Each corner of a fixture cart stands on a swivel castor, and this part joins the castor to three 40 mm square legs above it. From the swivel axis, with x outboard and y toward the cart's middle, the legs are centred at (0, -77), (22, 78) and (-113, 78), with 40 mm tubes between them along x = 0 and y = 78 that rest on the part; the castor's 90 x 106 mm top plate takes M8 bolts on 68 (x) by 80 mm, and at two corners an 80 mm cup is welded underneath at (-92, 65). Nothing may pass x = -133, where a vehicle drives through, the castor's wheel trails by 45 mm and pushes up with 3.7 kN, and the four corners, mirror images of each other, need 160 a year.

One flat plate can serve all four corners, because turning it over makes the mirror image. It is laser-cut from 8 mm S235, with its four 9 mm bolt holes in the same cut.

The tube along x = 0 passes right over the swivel axis. With the wheel turned sideways, the push acts 45 mm from that axis, or 25 mm outside the tube's edge: 3.7 kN x 25 mm = 93 Nm. Spread over the 106 mm length of the castor's plate, that puts 82 N/mm² in 8 mm of steel.

The outline follows the legs and leaves a ledge for the weld: 4 mm on each side of the front leg, 5 mm outboard of the side leg and 10 mm behind the rear pair. On the tunnel side it ends flush with the leg at x = -133, so nothing catches the vehicle. A slanting edge drops the unused corner but still backs the whole cup.

The part in CadQuery (millimetres):

```python
"""Foot plate. Under three legs, about the castor's swivel axis."""

import cadquery as cq

TUBE = 40
CART_W = 1000
INNER_X = 345
LEG_X = 458
BAY = 155  # from the front leg to the rear pair, along y
FRONT_Y = TUBE / 2
SECOND_Y = FRONT_Y + BAY
FOOT_T = 8
FOOT_RIM = 5
CASTOR_Y = 97
CASTOR_HOLES = (68, 80)
CLEAR = {3: 3.4, 4: 4.5, 5: 5.5, 6: 6.6, 8: 9, 10: 11}


def outline(thickness, *corners):
    """A polygonal plate. The third number rounds that corner."""
    plate = cq.Workplane("XY").polyline([c[:2] for c in corners]).close().extrude(thickness)
    for x, y, radius in corners:
        plate = plate.edges(cq.selectors.NearestToPointSelector((x, y, thickness / 2))).fillet(radius)
    return plate


out, inner = CART_W / 2 + FOOT_RIM - LEG_X, INNER_X - TUBE / 2 - LEG_X
front, back = -CASTOR_Y - 2, SECOND_Y + TUBE / 2 + 2 * FOOT_RIM - CASTOR_Y
shape = outline(
    FOOT_T,
    (-TUBE / 2 - 4, front, 4),
    (TUBE / 2 + 4, front, 4),
    (out, front + 35, 8),
    (out, back, 8),
    (inner, back, 4),
    (inner, back - 62, 8),
    (-48, -52, 8),
)

result = (
    shape.faces(">Z")
    .workplane(origin=(0, 0, 0))
    .rarray(*CASTOR_HOLES, 2, 2)
    .hole(CLEAR[8])
)
```
